- Horizontal member in the carrier of an oven door, one above the window and one below. It holds two spring cups and ties the hinge side to the latch side.
- The side bars' inner faces are 560.5 mm left and 558.6 mm right of the door's middle.
- Cups: 21.9 mm in diameter and 40 mm long, at 437 mm either side of the middle, pointing at the chamber. They must stay square to the door.
- Each spring pushes its cup away from the chamber with 100 N, or 125 N when fully pressed in. A plate, 16 kg with its window, also hangs on the four cups.
- Depth: 67 mm between the door's rear sheet and its front skin, shared with an insulating blanket. A deeper beam would cost insulation.
- It is shut inside the door, dry and warm.
- 900 pieces a year.

Box tube suits a beam with small loads, little depth and two cups to hold square. A cup passes through front and rear wall, so it is held at two places over a depth of 25.4 mm.

The tube is S235, 38.1 x 25.4 x 1.5 mm, laid with its short side in the door's depth to save insulation. The 38.1 mm side leaves 8 mm of wall above and below each 22 mm hole.

The holes are the weakest place. A spring at 125 N acts 122 mm from the beam's end, and the pierced section has about 700 mm³: 125 x 122 / 700 = 22 MPa. The plate's weight, 40 N a cup, adds about 3 MPa. Thicker walls would only make the door heavier.

It is sawn to 1119.2 mm, the distance between the side bars, and drilled. At 900 a year that needs no tool of its own.

The model, in CadQuery:

```python
"""Door beam."""

import cadquery as cq

SKIN = 1.52
PANEL_T = 1.9
TUBE = 38.1
THIN_TUBE_R = 3
HALF = 570
FRAME_X = HALF - SKIN
STILE_T = 7.938
BEAM_T = 25.4
BEAM_WALL = 1.5
SHIM_T = PANEL_T
SPRING_X = 437
CUP_D = 22

start = STILE_T - FRAME_X
end = FRAME_X - SHIM_T - STILE_T


def bar(w, h, r):
    return (
        cq.Workplane("YZ", origin=(start, 0, 0))
        .rect(w, h)
        .extrude(end - start)
        .edges("|X")
        .fillet(r)
    )


bore = bar(BEAM_T - 2 * BEAM_WALL, TUBE - 2 * BEAM_WALL, THIN_TUBE_R - BEAM_WALL)
cups = (
    cq.Workplane("XZ")
    .pushPoints([(-SPRING_X, 0), (SPRING_X, 0)])
    .circle(CUP_D / 2)
    .extrude(BEAM_T, both=True)
)

result = bar(BEAM_T, TUBE, THIN_TUBE_R).cut(bore).cut(cups)
```
